In a pneumatic robot tool changer this part turns air pressure into the outward push of three 8 mm steel balls that hold the tool. From the cylinder's roof, with z towards the tool, it has a 30 mm barrel behind it, a 16 mm bore ahead up to z = 21, a recess 27 mm across and 0.3 mm deep in the roof itself, a stop 19 mm across at z = −12.5, an 11 mm spring seated at z = −19.5 that needs 24 mm when clamped, and a 2.6 mm hole at radius 10.8, 270°, for a 2.5 mm guide pin; the balls lie at z = 15, at 0, 120 and 240°, and must move from radius 9.2 to clamp at 11.5 ± 0.15. Air of 0.39 to 0.85 MPa works on either side, up to 601 N plus 40 N of spring; the balls must not drive it back when air fails, even when well greased, and 2,000 are made yearly.

Piston and cam are one turned piece of 16MnCr5, so no joint has to carry the 641 N. The slots are milled, the cam is case hardened, and stem and tracks are ground.

Each slot does three jobs in turn. A 37° slope throws the ball out. A level floor, 7.35 mm from the axis, holds it at radius 11.35, where it cannot push the cam back. A 7° track then clamps: 2 mm of travel beyond the nominal point adds 0.25 mm of radius for tolerance and wear. This slope does not lock itself when well greased, with friction below tan 7° = 0.12: if air fails, heavily loaded balls can overcome the spring and drive the cam back 1.2 mm from the nominal point. There the level floor stops them and keeps the tool on, though no longer clamped tight. So the part as drawn misses the brief, and the track must be cut to 3°. Even at a friction of 0.05, balls clamped with 641 N then push back with only 641 × (0.0524 − 0.05) / (0.0524 + 0.05) = 15 N, against the spring's 40 N. To take up 0.15 mm either way, a 3° track needs 2.9 mm of travel on each side of the nominal point, not 1.2 and 2, so the cylinder must be 2.5 mm longer, and the balls must lie further from its roof to keep the longer track clear of the stem's seal. A cam that locks itself is also harder to pull back, so unlocking at 0.39 MPa must be tested. The track is round, R4.2 under the R4 ball, because a flat floor would be dented.

The head is 29.9 mm across and 4.3 mm thick, just enough for a 2.5 mm seal groove between two lands. The stem is 15.95 mm, and its seal groove lies behind the slots, so that they let no air past. The seal must cross their edges once, when it is fitted, so it goes on over a thin sleeve that covers them. An 11.5 mm pocket, 11 mm deep, takes one end of the spring inside the stem and saves height. A 2.48 mm seat grips the guide pin that keeps the slots under the balls.

CAD program (CadQuery, mm):

```python
"""Cam piston. z = 0 is the piston's rear face, 6.3 behind the cylinder's roof when clamped at the nominal point.

BOSS_TOP, BALL_Z, CAM_TOP and PISTON_Z count from the body's rear face, 15.5 behind the roof.
Both seals lie behind the slots, so that these let no air past."""

import cadquery as cq
from math import cos, radians, sin, tan

EDGE = 0.3
LEAD_IN = 0.5
RUNNING = 0.05
COATED_PLAY = 0.1  # the nickel plating in the barrel takes some of it
BODY_H = 25
BOSS_H = 11.5
BOSS_TOP = BODY_H + BOSS_H
STEM_D = 16
BARREL_D, BARREL_DEPTH = 30, 15.5
BALL_ANGLES = (0, 120, 240)
BALL_D, BALL_Z, BALL_OUT = 8, BODY_H + 5.5, 11.5
OVER_TRAVEL = 2
CAM_TOP, CAM_CHAMFER = BOSS_TOP - 0.5, 0.7
SLOT_W, SLOT_ROUND, SLOT_TIP_R, SLOT_TIP_ANGLE = 8.2, 1, 4.2, 55
ENTRY_ANGLE, HOLD_R, HOLD_L, CLAMP_ANGLE, TRACK_D = 37, 7.35, 1, 7, 8.4
PISTON_H, PISTON_LAND, STEM_ROOT = 4.3, 0.8, 0.4
PISTON_GROOVE_D = 26.5
PISTON_GROOVE_W = 2.5
STEM_GROOVE_D = 13.5
STEM_GROOVE_W = 2
STEM_GROOVE_Z = 14.1
SPRING_POCKET_D, PISTON_POCKET_DEPTH = 11.5, 11
PISTON_GROOVE_Z = PISTON_H - PISTON_LAND - PISTON_GROOVE_W / 2
PISTON_Z = BARREL_DEPTH - OVER_TRAVEL - PISTON_H
CAM_D, CAM_L = STEM_D - RUNNING, CAM_TOP - PISTON_Z
PISTON_D = BARREL_D - COATED_PLAY
GUIDE_AT = (0, -10.8)
GUIDE_D = 2.5
GUIDE_SEAT_D = 2.48
GUIDE_SEAT_DEPTH = 3.4


def slope(angle):
    return tan(radians(angle))


def polar(r, angle):
    return r * cos(radians(angle)), r * sin(radians(angle))


def rims(part, d, *heights):
    """The circular edges of diameter d at these heights."""
    return part.edges("%CIRCLE").filter(
        lambda e: abs(2 * e.radius() - d) < 1e-3 and any(abs(e.Center().z - z) < 1e-3 for z in heights))


def slot_floors():
    """The two planes of a slot's floor, each as a point (radius, height on the piston) and its angle from the axis."""
    clamp_top = track_bend()[1] - TRACK_D / 2 * slope(CLAMP_ANGLE / 2)
    return [((SLOT_TIP_R, CAM_L), SLOT_TIP_ANGLE), ((HOLD_R, clamp_top + HOLD_L), ENTRY_ANGLE)]


def track_bend():
    """Where the axis of a ball's track turns from holding to clamping: radius, and height on the piston."""
    out, up = polar((TRACK_D - BALL_D) / 2, CLAMP_ANGLE)
    r = HOLD_R + TRACK_D / 2
    return r, BALL_Z - PISTON_Z + up + (BALL_OUT + out - r) / slope(CLAMP_ANGLE)


def ball_way():
    """What is cut from the cam for one ball: the slot's two slopes, and the track."""
    bend_r, bend_z = track_bend()
    track = cq.Workplane(origin=(bend_r, 0, bend_z)).cylinder(CAM_L, TRACK_D / 2)
    way = track.intersect(track.rotate((bend_r, 0, bend_z), (bend_r, 1, bend_z), -CLAMP_ANGLE))
    section = cq.Sketch().rect(SLOT_W, SLOT_W).vertices().fillet(SLOT_ROUND).reset()
    for (r, z), angle in slot_floors():
        # the slot's section, square to its floor
        floor = cq.Plane((r, 0, z), (0, 1, 0), (-sin(radians(angle)), 0, cos(radians(angle))))
        way = way.union(
            cq.Workplane(floor).center(0, -SLOT_W / 2).placeSketch(section).extrude(SLOT_W, both=True))
    return way


way = ball_way()
cam = cq.Workplane().circle(CAM_D / 2).extrude(CAM_L).rotate((0, 0, 0), (0, 0, 1), 60)
piston = cq.Workplane().circle(PISTON_D / 2).extrude(PISTON_H).union(cam)
piston = rims(piston, PISTON_D, 0, PISTON_H).chamfer(EDGE)
piston = rims(piston, CAM_D, CAM_L).chamfer(CAM_CHAMFER)
piston = rims(piston, CAM_D, PISTON_H).fillet(STEM_ROOT)
for d, width, z in ((PISTON_GROOVE_D, PISTON_GROOVE_W, PISTON_GROOVE_Z), (STEM_GROOVE_D, STEM_GROOVE_W, STEM_GROOVE_Z)):
    piston = piston.cut(
        cq.Workplane(origin=(0, 0, z)).circle(BARREL_D / 2).circle(d / 2).extrude(width / 2, both=True))
for a in BALL_ANGLES:
    piston = piston.cut(way.rotate((0, 0, 0), (0, 0, 1), a))
piston = piston.cut(cq.Workplane().circle(SPRING_POCKET_D / 2).extrude(PISTON_POCKET_DEPTH))
piston = rims(piston, SPRING_POCKET_D, 0).chamfer(LEAD_IN)
piston = (
    piston.copyWorkplane(cq.Workplane(origin=(0, 0, PISTON_H)))
    .pushPoints([GUIDE_AT])
    .cskHole(GUIDE_SEAT_D, GUIDE_D + 2 * EDGE, 118, GUIDE_SEAT_DEPTH)
)

result = piston
```
